- First gear after a small gearmotor in a robot arm joint.
- Datum: its lower end, z = 0, 0.5 mm above a plate.
- Motor shaft: 3 mm, ending at z = 6, with a flat 0.5 mm deep over its last 6 mm.
- Two motor screws stand beside the shaft up to z = 1.1 and leave a 7 mm circle free between their heads.
- Mating wheel: 41 teeth, module 0.5, 20°, shift -0.4, at 13.75 mm centres; teeth from z = 4 to 7.5.
- Support: a lined bush, 3 mm bore, from z = 8.5 to 11.5, in a second plate whose underside is at z = 8.5.
- Load: 0.65 N m peak, reversing, 86 rpm, greased.
- It is fitted from above, after the wheel and before the second plate.
- 32 a year.

The centre distance leaves a 3.5 mm pitch radius, so 14 teeth. A shift of +0.4 avoids undercut and matches the wheel's -0.4.

Peak tooth force is 0.65 / 0.0035 = 186 N. Over 3.5 mm of contact, with a form factor of 0.3, the roots see about 350 MPa. That calls for 16MnCr5, hobbed and case-hardened. The teeth are 4 mm wide, slightly more than the wheel's.

Below them a 6 mm hub passes between the screw heads. It is smaller than the 6.15 mm tooth roots, so the hob runs out freely. The hub stays soft for its M2 set screw, which bears on the flat. The main hold is adhesive in the 3.03 mm bore: 2 × 650 / (π × 3² × 6) = 7.7 MPa of shear, or about 10.5 if the flat adds nothing.

Above the teeth, a ground 2.97 mm journal runs in the bush, so the motor shaft does not carry the tooth force alone.

CAD program (build123d, mm):

```python
"""Pinion. It is bonded on the gearhead's shaft, with a set screw on the flat; its journal carries its free end in the upper plate."""

import math
from typing import NamedTuple
from build123d import *

class Teeth(NamedTuple):
    module: float
    count: int
    shift: float = 0

    @property
    def pitch_r(self):
        return self.module * self.count / 2

    @property
    def tip_r(self):
        return self.pitch_r + self.module * (self.shift + 1)

    @property
    def root_r(self):
        return self.pitch_r + self.module * (self.shift - 1.25)


PLAY = 0.1
SLIP = 0.03
EDGE = 0.3
DRILL_POINT = 118
BASE_TOP = 25
SMALL_SCREW = 2
PINION = Teeth(0.5, 14, 0.4)
PRESSURE_ANGLE = 20
BACKLASH = 0.04
ROOT_SPREAD = 0.3  # share of the tooth space that the feet of the teeth take
HUB_Z = 27
HUB_L = 4
PINION_W = 4
PINION_HUB_D = 6  # under the tooth roots, so that the hob runs out
PINION_BORE_DEPTH = 7
SHAFT_D = 3
TOP_BUSH = (3, 4.5, 3)
LOWER_PLATE_T = 1.5
SHORT_STANDOFF = (5, 9)  # across flats, length


def polar(radius, angle):
    return (radius * math.cos(math.radians(angle)), radius * math.sin(math.radians(angle)))


LOWER_PLATE_TOP = BASE_TOP + LOWER_PLATE_T
UPPER_PLATE_Z = LOWER_PLATE_TOP + SHORT_STANDOFF[1]
UP = (Align.CENTER, Align.CENTER, Align.MIN)
FLIP = Rot(180, 0, 0)
ACROSS = Rot(0, 90, 0)  # lays z along x


def point_length(diameter):
    """How far the point of a drill stands ahead of its full diameter."""
    return diameter / 2 / math.tan(math.radians(DRILL_POINT / 2))


def turned(profile):
    """A body of revolution about z from its (radius, z) corners."""
    with BuildPart() as body:
        with BuildSketch(Plane.XZ):
            Polygon(*profile, align=None)
        revolve(axis=Axis.Z)
    return body.part


def blind_hole(diameter, depth):
    """A hole down from z = 0, with the drill's point."""
    return turned([(0, 0), (diameter / 2, 0), (diameter / 2, -depth), (0, -depth - point_length(diameter))])


def rims(part, diameter, z):
    """The circular edges of that diameter at that height."""
    return [e for e in part.edges().filter_by(GeomType.CIRCLE) if abs(2 * e.radius - diameter) < 0.01 and abs(e.arc_center.Z - z) < 0.01]


def tooth_half_angle(teeth, backlash, radius):
    """Half the angle that an involute tooth covers at a radius."""
    pressure = math.radians(PRESSURE_ANGLE)
    roll = math.acos(min(1, teeth.pitch_r * math.cos(pressure) / radius))
    at_pitch = (math.pi / 2 + 2 * teeth.shift * math.tan(pressure)) / teeth.count - backlash / (2 * teeth.pitch_r)
    return math.degrees(at_pitch + math.tan(pressure) - pressure - math.tan(roll) + roll)


def gear_sketch(teeth, backlash=BACKLASH, radii=None):
    """An involute gear with a tooth on +x."""
    root_r, tip_r = radii or (teeth.root_r, teeth.tip_r)
    foot_r = max(root_r, teeth.pitch_r * math.cos(math.radians(PRESSURE_ANGLE)))
    flank = [(r, tooth_half_angle(teeth, backlash, r)) for r in (foot_r, (foot_r + tip_r) / 2, tip_r)]
    foot, step = flank[0][1], 360 / teeth.count
    root = foot + ROOT_SPREAD * (step / 2 - foot) * (foot_r > root_r)
    with BuildSketch() as gear:
        with BuildLine():
            for k in range(teeth.count):
                for side in (-1, 1):
                    ThreePointArc(*[polar(r, k * step + side * half) for r, half in flank])
                    if foot_r > root_r:
                        Line(polar(root_r, k * step + side * root), polar(foot_r, k * step + side * foot))
                CenterArc((0, 0), tip_r, k * step - flank[2][1], 2 * flank[2][1])
                CenterArc((0, 0), root_r, k * step + root, step - 2 * root)
        make_face()
    return gear.sketch


def stepped_shaft(steps, lead_in=EDGE):
    """steps: (diameter, height of its top) from z = 0 up."""
    with BuildPart() as shaft:
        for (diameter, top), bottom in zip(steps, [0, *(top for _, top in steps)]):
            with Locations((0, 0, bottom)):
                Cylinder(diameter / 2, top - bottom, align=UP)
        chamfer(rims(shaft, steps[0][0], 0) + rims(shaft, *steps[-1]), lead_in)
    return shaft.part


def above(foot, steps):
    """Steps with their heights counted from a shaft's foot."""
    return [(diameter, round(top - foot, 2)) for diameter, top in steps]


HIGH_SHOULDER = UPPER_PLATE_Z - PLAY
TOP_JOURNAL = (TOP_BUSH[0] - SLIP, UPPER_PLATE_Z + TOP_BUSH[2])
PINION_STEPS = above(HUB_Z, [(PINION_HUB_D, HUB_Z + HUB_L + PINION_W), (TOP_BUSH[1], HIGH_SHOULDER), TOP_JOURNAL])

with BuildPart() as pinion:
    add(stepped_shaft(PINION_STEPS))
    extrude(Pos(0, 0, HUB_L) * gear_sketch(PINION), amount=PINION_W, dir=(0, 0, 1))
    with Locations(FLIP):
        add(blind_hole(SHAFT_D + SLIP, PINION_BORE_DEPTH), mode=Mode.SUBTRACT)
    chamfer(rims(pinion, SHAFT_D + SLIP, 0), EDGE)
    with Locations(Pos(0, 0, HUB_L / 2) * ACROSS):
        Cylinder(SMALL_SCREW / 2, PINION_HUB_D, align=UP, mode=Mode.SUBTRACT)

result = pinion.part
```
